Your part is the fixed axle for two plastic gears in a winch servo. All heights are in mm from the floor of its blind hole in a nylon deck.

That hole is 1.15 across and 2.6 deep, and the axle must stay put in it. Two gears with 1.04 bores run on it, from 2.65 to 5.6 and from 5.65 to 12.25, at up to 6,380 and 427 rpm. A cover then drops over the top; its seat is 1.0 across, from 12.3 to 13.8, and must find the axle easily. At stall the upper gear is pushed sideways with 35 N at height 10.2. The gears are greased, and the air can be damp. We use 100,000 a year.

Bending sets the material. Between the top of the foot at 2.5 and the upper seat at 13.0, the 35 N makes 35 x 7.7 x 2.8 / 10.5 = 72 N mm. In a 1.0 mm pin that is about 730 MPa, so it is 420 stainless, hardened.

The pin is cut from wire and pointed in one blow. The foot, 1.2 mm across and 2.5 long, is knurled and bites into the 1.15 mm hole. It ends below the deck's edge, so the lower gear never touches the knurl. Above it the 1.0 mm journal is ground and leaves 0.04 mm of play in both gears.

At 13.7 mm long, the pin stops 0.1 mm short of the upper seat's end, so the cover closes on its own joint. A 0.15 mm chamfer leads the foot in, and one of 0.1 leads the tip into the cover.

CAD program (CadQuery, mm):

```python
"""Gear pin. Stands in the deck on its knurled foot, and carries the lower and the upper gear"""

import cadquery as cq

PIN_CHAMFER = 0.15
BORE_CHAMFER = 0.1
PIN_D, PIN_Z, PIN_TOP = 1.0, 12.9, 26.6
PIN_FOOT_D = 1.2
PIN_FOOT_L = 2.5
PIN_L = PIN_TOP - PIN_Z

result = (
    cq.Workplane("XY")
    .circle(PIN_FOOT_D / 2)
    .extrude(PIN_FOOT_L)
    .union(cq.Workplane("XY").circle(PIN_D / 2).extrude(PIN_L))
    .faces("<Z")
    .edges()
    .chamfer(PIN_CHAMFER)
    .faces(">Z")
    .edges()
    .chamfer(BORE_CHAMFER)
)
```
